Finger and thumb hold this part while winding a small fishing reel, often with wet hands, and it must spin freely on the crank. Measured outward from the face of the crank's 8 mm eye, a fixed steel pin, 4.6 mm thick, runs 22 mm to a head 6.4 mm across and 1.4 mm thick. The pin is put in from the outer end, which a separate cap closes afterwards. The hand may load it with 60 N in any direction across the pin, and 100,000 are made a year.

The grip is 35.5 mm long, with ends about 14 mm thick and a waist of 11.4 mm, so wet fingers settle in the middle and do not slide off.

Plain PA6 runs on steel without a bush. Over 21.5 mm of bore, 60 N presses with 0.6 MPa on average.

The bore is cored from both ends. It is 5 mm wide at its mouths and narrows to 4.8 between them, which gives draft and still clears the pin. A step under the pin's head keeps the grip on, with 0.5 mm of end play in all.

Beyond the step, the hole widens to 8 mm at the outer end. The pin's head passes through it, the wall stays more even, and the cap finds its seat there.

The part in OpenSCAD (millimetres):

```openscad
/* Grip. z runs outward along the pin's axis; the face of the crank's eye is at z = 56.2. */

$fn = 96;

GRIP_Z = [56.5, 92];
GRIP = [
    [2.5, GRIP_Z[0]], [4.8, GRIP_Z[0]], [5.2, 57.3], [7, 58.6, 3],
    [5.2, 72.5, 70], [7.3, 91, 3], [5, GRIP_Z[1]], [4, GRIP_Z[1]],
    [4, 89], [3.6, 78], [2.5, 78], [2.4, 67]
];

function xy(p) = [p[0], p[1]];

// Arc of the given radius, tangent to the lines a-p and p-b.
function fillet(a, p, b, radius, steps = 16) =
    let (
        u = (p - a) / norm(p - a),
        v = (b - p) / norm(b - p),
        heading = atan2(u[1], u[0]),
        turn = atan2(u[0] * v[1] - u[1] * v[0], u * v),
        r = sign(turn) * radius,
        start = p - u * radius * tan(abs(turn) / 2),
        centre = start + r * [-u[1], u[0]]
    )
    [for (i = [0 : steps])
        let (h = heading + turn * i / steps)
        centre + r * [sin(h), -cos(h)]];

// A face through the points; a third number rounds that corner.
module outline(points) {
    n = len(points);
    polygon([
        for (i = [0 : n - 1])
            let (p = points[i])
            each len(p) == 3
                ? fillet(xy(points[(i + n - 1) % n]), xy(p), xy(points[(i + 1) % n]), p[2])
                : [p]
    ]);
}

rotate_extrude()
    outline(GRIP);
```
